Clean water has to reach a mop roller evenly through nine holes of 1.2 mm, 27 mm apart, in the flat roof of an ABS hood, and this part spreads it over them from one hose. The hose has 5 mm bore and a spring clip, comes from above 35 mm to one side of the middle hole, and brings up to 1 L/min; two round pegs on the roof, 6.6 mm across and 1 mm high, stand on the holes' line 116 mm either side of the middle. In front the flat ends 5.8 mm from that line. The joint to the roof must stay tight for the robot's life, and 2,000 are made a year.

The roof can serve as the fourth wall, so the part is an open channel turned upside down. A moulding in ABS, like the hood, can be welded to it all round without a gasket.

The channel is 240 mm long, 7 mm wide and 2.9 mm high. Its section of 20 mm² is twice that of all nine holes together (10 mm²), so the far holes get nearly as much water as the near ones. The pegs fit between its side walls and locate it for welding.

The side walls are 2 mm thick, which makes the bar 11 mm wide: 5.5 mm to the front, inside the flat. The hose stub is 6.1 mm across at its root and reaches 14 mm above the roof. It is smooth, as the clip holds the hose. Its bore narrows upward, so channel and bore come off one core.

The weld is ultrasonic. A flat rim melts in patches and may leak, so the rim has a pointed ridge (an energy director) along its middle, all round without a gap, 0.5 mm high, 0.6 mm wide at its foot and 0.1 mm at its tip. The ridge melts first, and spreads over the rim. The pegs, 1 mm high, still reach 0.5 mm into the channel when the ridge first touches the roof.

The model, in CadQuery:

```python
"""Spray bar."""

import cadquery as cq

SPRAY_INLET_X = 35


def oblong(width, height, radius, grow=0):
    """A rectangle with round corners, moved outward by grow."""
    return cq.Sketch().rect(width + 2 * grow, height + 2 * grow).vertices().fillet(radius + grow)


def drafted(width, height, radius, *levels):
    """A body with draft: an oblong lofted straight through levels (growth, height)."""
    sections = [oblong(width, height, radius, grow).moved(cq.Location(cq.Vector(0, 0, z))) for grow, z in levels]
    return cq.Workplane("XY").placeSketch(*sections).loft(ruled=True)


SPRAY_HALF = 122
SPRAY_INLET_TOP = 14


def spray_channel():
    return drafted(2 * SPRAY_HALF - 4, 7, 3, (0, -1), (-0.1, 2.9))


def weld_ridge():
    """The energy director under the middle of the rim; it melts into the joint."""
    outline = (2 * SPRAY_HALF, 11, 5)
    return drafted(*outline, (-0.95, -0.5), (-0.7, 0)).cut(drafted(*outline, (-1.05, -0.5), (-1.3, 0)))


# for hose of 5 bore
inlet = cq.Workplane("XY", origin=(SPRAY_INLET_X, 0, 4)).circle(6.1 / 2).extrude(SPRAY_INLET_TOP - 4, taper=0.55)
bore = cq.Workplane("XY", origin=(SPRAY_INLET_X, 0, 2.5)).circle(3.6 / 2).extrude(SPRAY_INLET_TOP - 2.5, taper=0.6)

result = (
    drafted(2 * SPRAY_HALF, 11, 5, (0, 0), (-0.15, 4.6))
    .union(inlet)
    .cut(bore)
    .cut(spray_channel())
    .union(weld_ridge())
)
```
